Design the body of an oil-filled servo that turns a subsea camera. Oil is at sea pressure. Distances run back from the output face.
- Front cover: 76 mm spigot with an O-ring 5.5 mm inside, seats at 17, four M4 on a 90 mm circle. The output bearing, 58 mm outside, is a push fit in it, and the body's shoulder at 27 keeps it there with 0.1 mm to spare.
- Strain wave gear ring: 70 mm across, front face at 54, six M3 from behind on a 62 mm circle. True to the front spigot within 0.02 mm.
- Motor carrier: 84 mm across, front face at 68, three M3 on a 77 mm circle, equally true.
- Rear lid: seats at 146, 94 mm sealing spigot with an O-ring 17 mm inside, four radial M4 at 139.
- Clamp, 104 mm bore, 40 mm wide: centred at 68, or at 111 on the second unit.
- M16 × 1.5 wire port at 111; M8 × 1 oil fitting opposite, at 34.
- Zinc anode on M5.
- Torque 15 N m, 35 at stall. Sea water; 24 a year.

Since the oil balances the sea, the wall need not resist depth and can go down to 4 mm at the mouth. What matters is how truly the gear runs. The body is turned from 6061 bar, and its rear bores open in steps: 70, 84, 94 and 96 mm. One tool reaches them all from the tail in one holding. The front bore lies beyond a 54 mm throat and is cut from the other end, with the body clocked on the 84 mm seat to 0.01 mm. The gear's and carrier's seats are bored to H6 and held within 0.02 mm of the front bore.

The 96 mm mouth has a purpose. The lid's screws cross it, and the O-ring passes their holes without touching, then meets a lead-in to the 94 mm sealing bore.

At stall the six M3 screws must hold 35 N m. At 1.6 kN each and friction of 0.15 they grip 6 × 1,600 × 0.15 × 0.031 = 45 N m.

Wire port, oil fitting and anode get flat spot faces on the round skin. On the unit clamped at 111, the wires leave through the clamp itself. Sea water reaches the skin, and also the joints and screw holes of cover and lid as far as their O-rings. The anode protects the skin but does little in such narrow gaps, so the joints are packed with grease at assembly.

CAD program (FreeCAD, mm):

```python
"""Module housing. z is 0 at the output face and the body lies below it, so a distance of 17 back from that face is z = -17."""

import math
import FreeCAD as App
import Part
from FreeCAD import Vector

Z = Vector(0, 0, 1)
PITCH = {3: 0.5, 4: 0.7, 5: 0.8, 6: 1, 8: 1.25, 10: 1.5, 12: 1.75, 16: 2}  # ISO 261 coarse
CLEAR = {3: 3.4, 4: 4.5, 5: 5.5, 6: 6.6, 8: 9, 10: 11, 12: 13, 16: 17}  # ISO 273
COUNTERBORE = {3: 6.5, 4: 8, 5: 10, 6: 11, 8: 14}


def polar(radius, angle):
    return radius * math.cos(math.radians(angle)), radius * math.sin(math.radians(angle))


def spot(x, y, z, way=Z):
    """The place of a hole or screw: its point and the direction out of the work."""
    return Vector(x, y, z), way


def circle_of(radius, count, z, way=Z, first=0):
    return [spot(*polar(radius, first + 360 * k / count), z, way) for k in range(count)]


def radial(radius, count, z, first=0):
    angles = [first + 360 * k / count for k in range(count)]
    return [spot(*polar(radius, a), z, Vector(*polar(1, a), 0)) for a in angles]


def lid_mouth(z):
    """Corners of a housing's mouth: wider than the O-ring where the screws cross it, then a lead-in to the sealing bore."""
    return [(LID_STEP_R + 0.5, z), (LID_STEP_R, z + 1), (LID_STEP_R, z + 10), (LID_BORE_R, z + 13)]


BODY_R, LID_BORE_R = 52, 47  # radii of the skin, which the clamp grips, and of the lid's sealing bore
LID_STEP_R = 48
LID_SCREW_SEAT = 1.5
SPOT_FACE = 2
ANODE_TAP = 9.5
MODULE_PORT_Z = -111
MODULE_NOSE_Z = -17
MODULE_TAIL_Z = -146
OUTPUT_BEARING_Z = -27
SPLINE_Z = -54
MOTOR_SEAT_Z = -68
CARRIER_R = 42
MODULE_HOUSING = [(27, SPLINE_Z), (27, OUTPUT_BEARING_Z), (38, OUTPUT_BEARING_Z), (38, MODULE_NOSE_Z - 1.5), (38.6, MODULE_NOSE_Z),
                  (BODY_R - 0.5, MODULE_NOSE_Z), (BODY_R, MODULE_NOSE_Z - 0.5), (BODY_R, MODULE_TAIL_Z + 0.5), (BODY_R - 0.5, MODULE_TAIL_Z),
                  *lid_mouth(MODULE_TAIL_Z), (LID_BORE_R, -123.5), (CARRIER_R + 0.5, -123.5), (CARRIER_R, -123),
                  (CARRIER_R, MOTOR_SEAT_Z), (35.5, MOTOR_SEAT_Z), (35, MOTOR_SEAT_Z + 0.5), (35, SPLINE_Z)]
MODULE_NOSE_SCREWS = circle_of(45, 4, -2, first=45)
MODULE_LID_SCREWS = radial(BODY_R, 4, MODULE_TAIL_Z + 7, 45)
MODULE_PORT, MODULE_OIL_PORT = radial(BODY_R, 1, MODULE_PORT_Z) + radial(BODY_R, 1, -34, 180)
MODULE_ANODES = radial(BODY_R, 1, -33, 270)
SPLINE_SCREWS = circle_of(31, 6, SPLINE_Z, -Z)
MOTOR_SCREWS = circle_of(38.5, 3, MOTOR_SEAT_Z, -Z, 60)


def half_section(points):
    """The face (radius, z) that is revolved about z."""
    corners = [Vector(r, 0, z) for r, z in points]
    return Part.Face(Part.makePolygon(corners + corners[:1]))


def sunk(spots, depth):
    return [(point - way * depth, way) for point, way in spots]


def drill(spots, d, depth):
    return [Part.makeCylinder(d / 2, depth, point, -way) for point, way in spots]


def counterbore(spots, size, seat, depth):
    return drill(spots, CLEAR[size], depth) + drill(spots, COUNTERBORE[size], seat)


def tap(spots, size, depth, pitch=None, core=None):
    """A thread at its major diameter; the core hole goes three pitches further, or to the depth core if that is given."""
    pitch = pitch or PITCH[size]
    return drill(spots, size, depth) + drill(spots, size - pitch, core or depth + 3 * pitch)


def connector_port(place, depth):
    """Spot face and M16 x 1.5 for a bulkhead connector."""
    return drill([place], 26, SPOT_FACE) + drill([place], 16, depth)


def oil_port(place, depth):
    """Spot face and M8 x 1."""
    return drill([place], 14, SPOT_FACE) + tap([place], 8, 12, 1, depth)


def anode_seats(spots):
    """Spot face and M5 on a round housing."""
    return drill(spots, 26, SPOT_FACE) + tap(sunk(spots, SPOT_FACE), 5, ANODE_TAP)


body = half_section(MODULE_HOUSING).revolve(Vector(0, 0, 0), Z, 360)
holes = tap(sunk(MODULE_NOSE_SCREWS, -2 - MODULE_NOSE_Z), 4, 10)
holes += tap(SPLINE_SCREWS, 3, 8)
holes += tap(MOTOR_SCREWS, 3, 11)
holes += counterbore(MODULE_LID_SCREWS, 4, LID_SCREW_SEAT, 6)
holes += connector_port(MODULE_PORT, 13)
holes += oil_port(MODULE_OIL_PORT, 27)
holes += anode_seats(MODULE_ANODES)

result = body.cut(holes).removeSplitter()
Part.show(result)
```
